In a small desktop tracker, a micro servo turns the head about a vertical axis. This part holds that servo above the base. The datum is the servo's output axis.

- Four posts with M3 threads support the part from below, at (±22, ±22) mm.
- The servo hangs underneath with its spline upward. Its case is 22.2 x 11.8 mm, centred 5.2 mm from the axis toward -y, long side along y. Two ears, 2.5 mm thick, have 2 mm holes 28 mm apart for 2.5 mm self-tapping screws. The case rises 3.5 mm above the ears.
- A turning plate passes 11.5 mm above the ears' top face.
- The servo can stall at 176 N mm, and carries about 90 g.
- Stay within 45 mm of the axis. The servo must be replaceable.
- Quantity: 3,000 a year, for dry classrooms.

Stalled, the servo loads each post with only 176 / (4 x 31.1) = 1.4 N, so a flat plate is enough. It is 3 mm plywood, laser cut, and leaves 8.5 mm below the turning plate for screw heads.

The window is 23 x 12.3 mm, which gives the case 0.8 and 0.5 mm of play. It is offset 5.2 mm so that the spline, not the case, lands in the middle of the posts.

The ear screws pass through 2.7 mm slots that open into the window. Window and slots are one closed cut, and the slots forgive small differences in ear spacing. The screws go in from above, so the servo comes away downward.

A 53 mm square with 5 mm corners leaves 2.7 mm of wood outside each 3.2 mm post hole.

The part in CadQuery (millimetres):

```python
"""Platform."""

import cadquery as cq

T = 3
CORNER = 5
M3_HOLE = 3.2
SERVO_HOLE = 2.7
PLATFORM, POST_PITCH = 53, 44
CASE_X = 5.2
EAR_PITCH = 28
WINDOW_L, WINDOW_W = 23, 12.3
SIDES = (-1, 1)
POSTS = [(i * POST_PITCH / 2, j * POST_PITCH / 2) for j in SIDES for i in SIDES]


def servo_seat():
    """Window and screw slots, with the case hanging toward -y from the spline."""
    seat = cq.Workplane("XY", origin=(0, -CASE_X, 0))
    window = seat.rect(WINDOW_W, WINDOW_L).extrude(T)
    slots = seat.slot2D(EAR_PITCH + SERVO_HOLE, SERVO_HOLE, 90).extrude(T)
    return window.union(slots)


platform = (
    cq.Workplane("XY")
    .rect(PLATFORM, PLATFORM)
    .extrude(T)
    .edges("|Z")
    .fillet(CORNER)
    .faces(">Z")
    .workplane()
    .pushPoints(POSTS)
    .hole(M3_HOLE)
    .cut(servo_seat())
)

result = platform
```
